- Corner of a small crawler hanging from wet tissue: it hinges to the next arm, carries a lift motor and houses one telescoping side. Twenty a year.
- Datum: hinge axis; z = 0 at the next arm's underside.
- Hinge: 2.5 mm ground pin; arm top at z 2, washer face at z 8.9, 0.3 mm end play. The arm, 6 mm wide, swings to 127°.
- Lift axis: 9.5 mm out at −45°. Motor 2.8 × 2.8 × 6 mm from z 3.1; two 0.8 mm rods slide 3 mm to either side, 0.5 mm inward. A sensor and a 2.2 mm scale blade sit inward of the motor.
- Side: along −x at y −3, z 5.9. A 12 mm screw works between two 0.3 mm shims with 0.3 mm play; two 0.8 mm rods, 10 mm apart. Carriage top z 8.5. A sensor on the carriage, its face at y 0.15 and its middle at z 3.25, reads a 10 × 2 mm scale on the cage, 0.45 mm thick with its tape, across a 0.5 mm gap.
- Camera: two M1.2 screws, 8 mm apart.
- Loads: 0.3 N per screw; side 35 mm long.

Hinge, motor head and cage keep fixed places to each other, so they are one piece. It is powder printed in PA12, which needs no mould, and only the working faces are cut.

The barrel uses all the height there is, 6.6 mm. With a 2.53 mm bore the hinge's clearance lets the far end of a 35 mm side droop by only 0.03 / 6.6 × 35 = 0.16 mm.

The shim seats must be 12 + 0.6 + 0.3 = 12.9 mm apart. One pass from below cuts both, and the cutter runs out into windows in the end walls. Two top rails start at z 11.4, clear of the carriage.

The lift rods run in 0.85 mm bores, 6 mm long. Outside them only 0.28 mm of wall would remain, so a 0.5 mm slit opens each bore. The side's rods pass through the free wall and end in blind glue pockets.

A rail on the inner side carries the side's scale on its flank and the camera's pilot holes. Its end is cut back to z 2.8, so the swinging arm clears it even with the end play taken up.

CAD program (CadQuery, mm):

```python
"""Corner block. Pivot barrel, head for the lift motor and its guides, and the stride frame, in one print."""

import cadquery as cq

EDGE = 0.3  # radius on printed edges
LEAD_IN = 0.2  # chamfer at the mouth of a bore
STOP_GAP = 0.1  # left to the bosses at each end of a lift
POCKET_PLAY = 0.4  # glue room round a bought part in a printed pocket
MOTOR_SIDE, MOTOR_LENGTH, MOTOR_CAP = 2.8, 6, 1.9
SCREW_LENGTH = 12
MOTOR_POCKET = MOTOR_SIDE + POCKET_PLAY
KEY_WIDTH, KEY_HEIGHT = 0.5, 0.35  # in a corner of the pocket, between the motor's caps and clear of its tube
KEY_LENGTH = MOTOR_LENGTH - 2 * MOTOR_CAP - POCKET_PLAY
SHIM_THICK = 0.3
END_PLAY = 0.3  # between milled seats; two glue lines take 0.1 of it, and 0.1 to 0.3 is left
CAGE = SCREW_LENGTH + 2 * SHIM_THICK + END_PLAY  # from seat to seat
SEAT_DEPTH = 0.15
OPENING = CAGE - 2 * SEAT_DEPTH  # between the printed faces
FRAME_SEAT = (CAGE, 6.8, 1.6)
ROD_BORE = 0.85
SENSOR_LENGTH, SENSOR_WIDTH, SENSOR_THICK = 3.9, 2.5, 0.85  # chip 0.6, flex 0.2 and tape 0.05
SCALE_WIDTH, SCALE_THICK = 2, 0.45  # strip 0.4 and tape 0.05
SENSOR_GAP = 0.5  # prints and guides leave 0.2 to 0.8
TAIL_THICK = 0.2
SENSOR_WAYS = 4  # tracks 0.1 wide, two on each face; the first lies at the sensor's end
FLEX_WIDTH = SENSOR_WAYS * TAIL_THICK
FLEX_OFFSET = (SENSOR_LENGTH - FLEX_WIDTH) / 2
FLEX_WAY, FLEX_GROOVE, FLEX_SLIT = FLEX_WIDTH + POCKET_PLAY, 0.45, 0.6  # width of its way, depth of a groove and width of a slit
FOOT_REACH, FOOT_ANGLE = 9.5, -45
PLATE_THICK = 1.8
PAD_SIDE, PAD_X = 14, 1.5
LOWER_LENGTH = 12
LOWER_END = PAD_X + PAD_SIDE / 2 - LOWER_LENGTH
GUIDE_X = -0.5
GUIDE_Y = 3
GUIDES = [(GUIDE_X, -GUIDE_Y), (GUIDE_X, GUIDE_Y)]
BOSS_D = 2.2
GUIDE_BOSS = 1.2
BLADE_THICK = 1
BLADE_PLAY = 0.3
HEAD_Z = PLATE_THICK + GUIDE_BOSS + STOP_GAP
HEAD_TOP = HEAD_Z + MOTOR_LENGTH
LIFT_Z = HEAD_Z + MOTOR_LENGTH / 2
BARREL_FRONT, NECK_HALF, CHEEK_X, CHEEK_HALF = -4.9, 2.7, -1.9, 3.7
JAW_X, JAW_TIP, JAW_HALF, MOUTH_HALF = 0, 3.3, 4.4, 3
NOTCH_X, NOTCH_HEIGHT = 0.7, 1.8
SLIT = 0.5  # narrow enough to keep the drill in its bore
SLOT_HALF, SLOT_END = MOTOR_POCKET / 2, LOWER_END + BLADE_THICK + BLADE_PLAY
LIFT_SENSOR_FACE = LOWER_END - SCALE_THICK - SENSOR_GAP
ARM_THICK, PIVOT_PLAY = 2, 0.3  # barrel, eye and journal are cut to length, which leaves 0.1 of end play at the least
BARREL_R, BARREL_Z, BRACKET_TOP, BARREL_EDGE = 3.3, ARM_THICK + PIVOT_PLAY, 8, 0.6
BARREL_BORE = 2.53
THRUST_D, THRUST_DEPTH = 5, 0.2  # the upper washer runs on a spot face, deeper than the print strays
JOURNAL = HEAD_TOP - THRUST_DEPTH
LIFT_SENSOR_Z = BARREL_Z + SENSOR_LENGTH / 2  # flush with the barrel's underside
LIFT_FLEX_Z = LIFT_SENSOR_Z + FLEX_OFFSET
FRAME_OFFSET, FRAME_START, FRAME_WIDTH, BAR = 3, 2.8, 14, 2
FRAME_Z, FRAME_TOP, RAIL_Z, FRAME_EDGE = 3.8, 13.6, 11.4, 1
FRAME_LENGTH = OPENING + 2 * BAR
FRAME_X = -FRAME_START - FRAME_LENGTH / 2
WINDOW_WIDTH, WINDOW_HEIGHT, WINDOW_Z = FRAME_WIDTH - 2 * BAR, 2, 9.1
STRIDE_Z, STRIDE_ROD_Y = 5.9, 5
WALL_BOSS = 1  # round each rod, outside the free wall
ROD_SEAT, ROD_SEAT_DEPTH = 1.1, 1.2  # a glue pocket, as printed: the free wall and the lugs align each rod while it sets
ARM_WIDTH = 6
ARM_LENGTH = 23.8
LUG_Z = 4.7
STRIDE_SENSOR_Z, STRIDE_SENSOR_FACE = LUG_Z - (SENSOR_WIDTH + POCKET_PLAY) / 2, ARM_WIDTH / 2 + 0.15
SCALE_RAIL_Y, SCALE_RAIL_WIDTH = STRIDE_SENSOR_FACE + SENSOR_GAP + SCALE_THICK, 2.6
CAMERA_Y, CAMERA_Z = SCALE_RAIL_Y + SCALE_RAIL_WIDTH / 2, STRIDE_SENSOR_Z - SCALE_WIDTH / 2
CAMERA_HOLE, CAMERA_PITCH = 1, 8  # pilots for two thread-forming M1.2 screws; the camera brings its own lead
RAIL_RELIEF, RELIEF_HEADING = 0.5, 127  # its end clears the next arm by this with the barrel down on the eye, up to that arm's furthest heading


def led_in_bore(body, plane, points, d, depth):
    """Bores with their lead-in, down from points on the plane."""
    return (
        body.copyWorkplane(cq.Workplane(plane))
        .pushPoints(points)
        .cskHole(d, d + 2 * LEAD_IN, 90, depth)
    )


head = cq.Plane(cq.Location((0, 0, 0), (0, 0, 1), FOOT_ANGLE) * cq.Location((FOOT_REACH, 0, 0)))
sensor_back = LIFT_SENSOR_FACE - SENSOR_THICK

# Frame: two end walls with windows, joined by two top rails
block = (
    cq.Workplane("XY", origin=(FRAME_X, -FRAME_OFFSET, FRAME_Z))
    .rect(FRAME_LENGTH, FRAME_WIDTH)
    .extrude(FRAME_TOP - FRAME_Z)
    .edges("|Z or >Z")
    .fillet(FRAME_EDGE)
    .faces("<Z")
    .edges()
    .fillet(EDGE)
)
block = block.cut(
    cq.Workplane("XZ", origin=(FRAME_X, -FRAME_OFFSET, RAIL_Z / 2))
    .rect(OPENING, RAIL_Z)
    .extrude(FRAME_WIDTH / 2, both=True)
    .edges("|Y")
    .fillet(EDGE)
)
block = block.cut(
    cq.Workplane("XY", origin=(FRAME_X, -FRAME_OFFSET, 0))
    .rect(OPENING, WINDOW_WIDTH)
    .extrude(FRAME_TOP)
    .edges("|Z")
    .fillet(EDGE)
)
block = block.cut(
    cq.Workplane("YZ", origin=(FRAME_X, -FRAME_OFFSET, WINDOW_Z))
    .rect(WINDOW_WIDTH - 4 * EDGE, WINDOW_HEIGHT)
    .extrude(FRAME_LENGTH / 2, both=True)
    .edges("|X")
    .fillet(EDGE)
)

# Seats of the two shims, milled in one pass from below up to the windows
seat_length, seat_width, seat_radius = FRAME_SEAT
block = block.cut(
    cq.Workplane("XY", origin=(FRAME_X, -FRAME_OFFSET, 0))
    .rect(seat_length, seat_width)
    .extrude(WINDOW_Z)
    .edges("|Z")
    .fillet(seat_radius)
)

# Rail for the stride scale and the camera
block = block.union(
    cq.Workplane("XY", origin=(FRAME_X, CAMERA_Y - FRAME_OFFSET, CAMERA_Z))
    .rect(FRAME_LENGTH - 4 * EDGE, SCALE_RAIL_WIDTH)
    .pushPoints([(-CAMERA_PITCH / 2, 0), (CAMERA_PITCH / 2, 0)])
    .circle(CAMERA_HOLE / 2)
    .extrude(SCALE_WIDTH)
)

# Relief under the rail's end, where the next arm swings
block = block.cut(
    cq.Workplane("XY")
    .rect(ARM_LENGTH, ARM_WIDTH)
    .extrude(BARREL_Z + RAIL_RELIEF)
    .rotate((0, 0, 0), (0, 0, 1), RELIEF_HEADING)
)

# Barrel, square toward the foot and drawn out sideways to the frame's axis
barrel = (
    cq.Workplane("XY", origin=(0, 0, BARREL_Z))
    .moveTo(0, BARREL_R)
    .threePointArc((-BARREL_R, 0), (0, -BARREL_R))
    .lineTo(FOOT_REACH + BARREL_FRONT, -BARREL_R)
    .lineTo(FOOT_REACH + BARREL_FRONT, BARREL_R)
    .close()
    .extrude(HEAD_TOP - BARREL_Z)
    .edges("|Z and >X")
    .fillet(2 * BARREL_EDGE)
    .faces(">Z")
    .edges()
    .fillet(EDGE)
    .rotate((0, 0, 0), (0, 0, 1), FOOT_ANGLE)
)
bracket = (
    cq.Workplane("XY", origin=(0, -FRAME_OFFSET, BARREL_Z))
    .circle(BARREL_R)
    .extrude(BRACKET_TOP - BARREL_Z)
    .faces("<Z")
    .edges()
    .fillet(BARREL_EDGE)
)
block = block.union(barrel).union(bracket)

# Neck, cheeks and jaws
side = [(BARREL_FRONT - BAR, NECK_HALF), (CHEEK_X, NECK_HALF), (CHEEK_X, CHEEK_HALF), (JAW_X, CHEEK_HALF), (JAW_X, JAW_HALF),
        (JAW_TIP, JAW_HALF), (JAW_TIP, MOUTH_HALF), (MOTOR_SIDE / 2, MOTOR_POCKET / 2), (-MOTOR_SIDE / 2, MOTOR_POCKET / 2)]
outline = [(x, -y) for x, y in side] + side[::-1]
plan = (
    cq.Sketch()
    .polygon([*outline, outline[0]])
    .vertices(">Y or <Y or >X")
    .fillet(EDGE)
    .reset()
    # The guide bores lie open along the outside
    .push([(GUIDE_X, way * (GUIDE_Y + JAW_HALF) / 2) for way in (-1, 1)])
    .rect(SLIT, JAW_HALF - GUIDE_Y, mode="s")
    .reset()
)
block = block.union(cq.Workplane(head).workplane(offset=HEAD_Z).placeSketch(plan).extrude(MOTOR_LENGTH))

# Notch through both jaws for the tail
block = block.cut(
    cq.Workplane(head)
    .workplane(offset=LIFT_Z)
    .center(NOTCH_X, 0)
    .box(JAW_TIP, 2 * JAW_HALF, NOTCH_HEIGHT, centered=(False, True, True))
)

# Key that sets the motor's height
block = block.union(
    cq.Workplane(head)
    .workplane(offset=LIFT_Z)
    .center(-MOTOR_SIDE / 2, MOTOR_POCKET / 2 - KEY_WIDTH)
    .box(KEY_HEIGHT, KEY_WIDTH, KEY_LENGTH, centered=(False, False, True))
)

# Seat of the lift sensor and slot for its scale, both open below
for start, top in ((sensor_back, LIFT_SENSOR_Z + SENSOR_LENGTH / 2), (LIFT_SENSOR_FACE, HEAD_TOP)):
    block = block.cut(
        cq.Workplane(head)
        .center(start, 0)
        .box(SLOT_END - start, 2 * SLOT_HALF, top, centered=(False, True, False))
    )

# The sensor's tail comes up through a slit and is glued in a groove, which takes it past scale and motor to the notch
block = block.cut(
    cq.Workplane(head)
    .center(SLOT_END, -SLOT_HALF)
    .box(-SLOT_END, FLEX_SLIT, LIFT_FLEX_Z + FLEX_WAY / 2, centered=False)
)
block = block.cut(
    cq.Workplane(head)
    .workplane(offset=LIFT_FLEX_Z)
    .center(sensor_back, -SLOT_HALF - FLEX_GROOVE)
    .box(NOTCH_X - sensor_back, FLEX_GROOVE, FLEX_WAY, centered=(False, False, True))
)

# Seats of the stride rods: through the free wall and its bosses, blind in the other
block = block.union(
    cq.Workplane("YZ", origin=(FRAME_X - OPENING / 2, -FRAME_OFFSET, STRIDE_Z))
    .pushPoints([(way * STRIDE_ROD_Y, 0) for way in (-1, 1)])
    .circle(BOSS_D / 2)
    .extrude(-BAR - WALL_BOSS)
)
for face, d, depth in ((-FRAME_LENGTH / 2 - WALL_BOSS, ROD_BORE, BAR + WALL_BOSS), (OPENING / 2, ROD_SEAT, ROD_SEAT_DEPTH)):
    wall = cq.Plane(origin=(FRAME_X + face, -FRAME_OFFSET, STRIDE_Z), xDir=(0, 1, 0), normal=(-1, 0, 0))
    block = led_in_bore(block, wall, [(way * STRIDE_ROD_Y, 0) for way in (-1, 1)], d, depth)

# Spot face for the upper washer
block = block.cut(cq.Workplane("XY", origin=(0, 0, JOURNAL)).circle(THRUST_D / 2).extrude(THRUST_DEPTH))

# The pivot pin and the guide rods come from below
barrel_underside = cq.Plane(origin=(0, 0, BARREL_Z), xDir=(1, 0, 0), normal=(0, 0, -1))
block = led_in_bore(block, barrel_underside, [(0, 0)], BARREL_BORE, JOURNAL - BARREL_Z)
head_underside = cq.Plane(origin=head.toWorldCoords((0, 0, HEAD_Z)), xDir=head.xDir, normal=(0, 0, -1))
block = led_in_bore(block, head_underside, GUIDES, ROD_BORE, MOTOR_LENGTH)

result = block
```
